This housing closes a solenoid gas valve's magnetic circuit and clamps its pressure parts on a steel body.

- Datum: body's top face and valve axis.
- Clamp a flux washer, 25.8 mm across, top at 25.8 mm. The body has four 3.4 mm holes, at ±8 mm along the direction of the bobbin's lug and ±14.5 mm across it; M3 screws from below reach 6 mm above it.
- Coil bobbin: 22.4 mm across, top at 65.8 mm, under a wave washer 0.8 mm high. Its lug, 6.5 mm wide, points sideways at 25.8 to 28 mm.
- Pole: 11.6 mm across, with a No. 12-28 UNF stem that ends at 82.2 mm in a 2.5 mm hexagon socket. It adjusts by turning and needs an upper stop at 70 mm.
- A cover stands 15 mm from the axis on the lug's side.
- Gas at proof lifts the stack with 2.0 kN.
- Flux: up to 28 µWb. Dry, indoors.
- 3,000 a year, lowered over the stack.

Mild steel carries the flux easily: round the coil there are about 630 mm² of it, so 28 µWb makes only 0.04 T. It stays dry, so 8 µm of nickel is enough against rust.

I mill it as a block of 28 × 38.1 × 76 mm. Square corners give the four M3 threads room beside a round bore, and 28 mm leaves 1 mm to the cover.

All large bores open downward, so the block drops over the stack:
- 25.9 mm wide and 25.6 mm deep, ending in a step on the flux washer. As the washer's top is at 25.8 mm, the block stands 0.2 mm clear of the body and the screws load the stack.
- 23.5 mm for the coil.
- 11.8 mm to guide the pole, whose floor is its upper stop.

Above that, 6.2 mm of thread holds the stem. It meets the stem while the block is still 12.2 mm up; from there a 2.5 mm key, put in from above, turns the stem into the block.

A 7 mm slot, open below, passes the lug and stops the bobbin turning.

The part in CadQuery (millimetres):

```python
"""Valve block. z = 0 is its underside, 0.2 mm above the body's top face; the bobbin's lug points toward +x."""

import math
import cadquery as cq

UNF_12 = (5.49, 0.907, 4.6)
M3 = (3, 0.5, 2.5)
POINT = 140  # drill point
BODY_W = 38.1
EDGE = 0.2  # edge break
SCREW_TAP, SCREW_DRILL = 7, 8.5  # blind M3 holes
BLOCK_L, BLOCK_H, BLOCK_GAP = 28, 76, 0.2
BLOCK_SCREWS = [(i * 8, j * 14.5) for i in (-1, 1) for j in (-1, 1)]
PLAY = 0.1  # on the diameters of the valve's stack
FLANGE_D = 25.8
FLANGE_H = 19.8
WASHER_T = 6
BOBBIN_L = 40
COIL_BORE_D = 23.5
WAVE_H = 0.8
POLE_GUIDE_D = 11.8
POLE_GUIDE_L = 3.4
LEAD_W, LEAD_H = 7, 32  # the block's slot for the bobbin's lug
BOBBIN_Z = FLANGE_H + WASHER_T
ROOF_Z = BOBBIN_Z + BOBBIN_L + WAVE_H


def cone_of(d):
    return d / 2 / math.tan(math.radians(POINT / 2))


def drilled(*steps):
    """A stepped hole up from z = 0: (diameter, depth) pairs; the last ends in the drill's point."""
    points, start = [(0, 0)], 0
    for d, depth in steps:
        points += [(d / 2, start), (d / 2, depth)]
        start = depth
    points.append((0, start + cone_of(steps[-1][0])))
    return cq.Workplane("XZ").polyline(points).close().revolve(360, (0, 0), (0, 1))


def tapped(thread, tap=SCREW_TAP, drill=SCREW_DRILL):
    return drilled((thread[0], tap), (thread[2], drill))


BLOCK_BORES = [(FLANGE_D + PLAY, BOBBIN_Z - BLOCK_GAP), (COIL_BORE_D, ROOF_Z - BLOCK_GAP), (POLE_GUIDE_D, ROOF_Z + POLE_GUIDE_L - BLOCK_GAP)]

block = (
    cq.Workplane("XY")
    .box(BLOCK_L, BODY_W, BLOCK_H, centered=(True, True, False))
    .edges()
    .chamfer(EDGE)
)
for d, depth in BLOCK_BORES:
    block = block.cut(cq.Workplane("XY").circle(d / 2).extrude(depth))
block = block.cut(cq.Workplane("XY").circle(UNF_12[0] / 2).extrude(BLOCK_H))

screw_hole = tapped(M3)
for x, y in BLOCK_SCREWS:
    block = block.cut(screw_hole.translate((x, y, 0)))

lead_slot = cq.Workplane("YZ").slot2D(2 * LEAD_H, LEAD_W, 90).extrude(BLOCK_L / 2)
block = block.cut(lead_slot)

result = block
```
